The bumper of a robot vacuum needs a soft face where it strikes furniture head on, with up to 0.08 J a knock. The strip must not mark furniture or work loose.

Datum: the axis of the bumper's skirt, and the skirt's lower edge as height 0 (mm).
- Window in the skirt: 141.4 wide at the bottom, 140.4 at the top, 9 high, upper corners of radius 2.5, open at the bottom.
- Skirt: radius 160.5 inside and 163.5 outside. A bead round the window stands out to 164.1 at the bottom and 163.7 at the top.
- Two retainers, fitted afterwards from below, meet at the window's middle. They put a wall behind the window, at radius 158.9 and 7 high, and a ledge at height 0 out to radius 160.3.
- No screws or glue; indoor use.
- 50,000 a year.

The strip must touch first and be held by its neighbours alone. TPE is soft enough not to mark furniture, and injection moulding gives the curved face and the hidden back in one piece.

The face fills the window with 0.1 mm of play. It stands at radius 164.4 at the bottom and 164.0 at the top, about 0.3 mm proud of the bead, so rubber meets the furniture before paint does.

Behind the skirt a band 6.5 mm high, 1.4 mm thick at its foot and 0.95 mm at its top, runs on past both ends of the window, by about 3 mm each. The retainers' wall, 0.1 mm behind its foot, stops it going inward, and the ledge stops it dropping. The strip goes in from below before the retainers close the way.

A lip along the whole top of the face keeps the strip from working loose. It joins the face 0.3 mm above the retainers' wall and stands 2 mm up behind the skirt over the window, where it narrows to radius 158 to 159.3 at its top (the skirt leans in there). Without the lip, only the strip's ends lie behind the skirt, and nothing holds the 141 mm between them from coming outward. Soft TPE bows easily, and once its middle is drawn out by about 9 mm, both ends slip clear.

The part in build123d (millimetres):

```python
"""Front strip. The skirt's axis is z, its lower edge (the brief's height 0) lies at z = 32, and the strip faces -y."""

from math import asin, cos, degrees, radians, sin
from build123d import *

WALL = 3.0
BUMPER_Y = -2
SKIRT_R = 163.5
SKIRT_Z = 32
STRIP_HIGH = 9
STRIP_PROUD = 0.9
FRONT_STRIP = 141
LIP_R = 158.5


def polar(r, angle, about=(0, 0)):
    return (about[0] + r * cos(radians(angle)), about[1] + r * sin(radians(angle)))


def ahead(r, angle):
    """The point at radius r, turned by angle from straight ahead toward +x."""
    return polar(r, angle - 90)


def turned(*points, arc=360, start=0):
    """A solid of revolution about z, from its section's corners (radius, height)."""
    with BuildPart() as ring:
        with BuildSketch(Plane.XZ.rotated((0, 0, start))):
            Polygon(*points, align=None)
        revolve(axis=Axis.Z, revolution_arc=arc)
    return ring.part


def strip_window(chord, angle, more=0.0):
    """The room of one strip in the skirt, open at the bottom."""
    high = STRIP_HIGH + more + 2
    with BuildPart() as window:
        with BuildSketch(Plane(origin=(0, BUMPER_Y, 0), x_dir=polar(1, angle), z_dir=ahead(1, angle)).offset(140)) as outline:
            with Locations((0, SKIRT_Z - 2)):
                Trapezoid(chord + 2 * more + 0.6, high, 87, align=(Align.CENTER, Align.MIN))
            fillet(outline.vertices().group_by(Axis.Y)[-1], 2.5 + more)
        extrude(amount=60)
    return window.part


chord = FRONT_STRIP

back, inner, top = LIP_R + 0.5, SKIRT_R - WALL - 0.1, SKIRT_Z + STRIP_HIGH
arc = 2 * degrees(asin((chord / 2 + 3.5) / inner))
with BuildPart() as piece:
    with BuildSketch(Plane.XZ):
        Polygon((inner - 0.8, SKIRT_Z), (SKIRT_R + STRIP_PROUD, SKIRT_Z), (SKIRT_R + STRIP_PROUD - 0.4, top), (inner - 0.8, top), align=None)
    revolve(axis=Axis.Z)
    with Locations((0, -BUMPER_Y)):
        add(strip_window(chord, 0, -0.1), mode=Mode.INTERSECT)
    add(turned((back, SKIRT_Z), (inner, SKIRT_Z), (inner - 0.35, top - 2.5), (back + 0.1, top - 2.5), arc=arc, start=-90 - arc / 2))
    # A lip above the retainers' wall stands up behind the skirt, and keeps the middle from being drawn out
    add(turned((LIP_R - 0.5, top - 1.7), (inner - 0.6, top - 1.7), (inner - 0.6, top - 0.3), (inner - 1.1, top + 2), (LIP_R - 0.5, top + 2), arc=arc, start=-90 - arc / 2))

result = piece.part
```
